- Holds a limit switch outside an upright of a router's gantry, one at each end of the cross travel.
- Datum: the upright's outer face, which is steel and painted after welding, and the switch's mid-height.
- Switch case: 27.8 mm high, 15.9 mm deep and 10.3 mm thick. Its middle must be 22.5 mm out from the upright, so that it trips before the carriage meets its stop.
- Two M3 screws pass through the case: one 11.1 mm above the middle and 17.35 mm out, the other 11.1 mm below and 27.65 mm out.
- The left switch lies against one face of this part, the right switch against the other.
- Only the lever's light spring force acts, and now and then a knock.
- 40 a year.

A small flat plate, welded by one edge to the upright, is all the switch needs. I cut it by laser from 4 mm S235. That gives an M3 screw eight turns of thread, so no nut has to be held behind it.

It is 30 mm high, about 1 mm more than the case at each end, and stands 33 mm out. That leaves 5.35 mm of steel beyond the centre of the outer hole.

The switch's distance from the upright sets the trip point, so both holes are drilled in a jig, measured from the edge that is welded. They are tapped right through. The screws can then enter from either face, and the same piece serves the left and the right end.

The model, in build123d:

```python
"""Y switch tab.

The origin is at the middle of the switch case, not at the upright: x points up, and y toward the upright, whose outer face is at y = 22.5.
"""

from build123d import *

PLATE = 6
THIN_PLATE = 4
SWITCH_HOLES = [(-11.1, -5.15), (11.1, 5.15)]
LONG_TIP = (44, 19)
LEVER_STROKE = 9.5
TRIP_L = 25
Z_TRIP_L = 30
TRIP_IN = 6
TRIP_REACH, Z_TRIP_REACH = (length - TRIP_IN + 3 for length in (TRIP_L, Z_TRIP_L))
BUFFER_D = 20
SPAN = 750
BEAM_WINDOW = (600, 66)
OUTER = SPAN / 2 + PLATE
CARRIAGE_W = 164
Y_REACH = (BEAM_WINDOW[0] - BUFFER_D) / 2
Y_SWITCH_OUT = Y_REACH + CARRIAGE_W / 2 + TRIP_REACH + LONG_TIP[1] - LEVER_STROKE - OUTER
Y_SWITCH_TAB = (30, 33)
SWITCH_TAB_TAPS = {3: SWITCH_HOLES}
UP = (Align.CENTER, Align.CENTER, Align.MIN)


def holes(points, d):
    with Locations(*points):
        Hole(d / 2)


def tapped(table):
    for size, points in table.items():
        holes(points, size)


size = Y_SWITCH_TAB
middle = (0, Y_SWITCH_OUT - Y_SWITCH_TAB[1] / 2)

with BuildPart() as part:
    with Locations(middle):
        Box(*size, THIN_PLATE, align=UP)
    tapped(SWITCH_TAB_TAPS)

result = part.part
```
